- Carries the bar that ends a rowing machine's lever swing between two rubber bumpers.
- It turns with a steel hub, through 44°. The hub has a 40 mm diameter neck, 19 mm long, ending at a 60 mm shoulder.
- The stop bar is 30 mm in diameter, parallel to the hub, with its axis at 190 mm radius.
- On the way the plate passes through a 9.5 mm slit in a closed case, and must not touch it.
- Load: handles let go at full stretch bring 60 J. The bumper gives about 25 mm, so allow a 5 kN peak at the bar, at right angles to the arm.
- 1,000 a year.

The slit limits the thickness. At 6 mm there is 1.75 mm free on each side for weld distortion and paint.

The bending moment grows from the bar to the hub, so the arm tapers, from 24 mm wide where it meets the bar to about 70 mm at the hub. Under 5 kN it sees 188 MPa at 150 mm radius, 213 MPa at 100 mm and 195 MPa at 40 mm, so the metal is evenly used. That is too near the yield of S235 for a blow that repeats, hence S355.

A 40.3 mm hole slides over the neck, and the plate is welded against the shoulder. The outer end is a hollow of 15 mm radius that cradles the bar, which locates it for welding. All of it is one flat laser-cut outline.

The model, in OpenSCAD:

```openscad
// Stop plate. Reaches along x through the slit of the stop case, and carries the stop bar.

$fn = 96;

RIB_T = 6;
HUB_NECK = 40;
STOP_R = 190;
STOP_BAR = [30, 44];

function polar(radius, angle) = [radius * cos(angle), radius * sin(angle)];

module arm() {
    polygon([polar(36, -83), [STOP_R, -11], [STOP_R, 11], polar(36, 83)]);
}

// Round holes
module holes() {
    translate([STOP_R, 0]) circle(d = STOP_BAR[0]);
    circle(d = HUB_NECK + 0.3);
}

linear_extrude(RIB_T)
    difference() {
        union() {
            circle(r = 36);
            arm();
        }
        holes();
    }
```
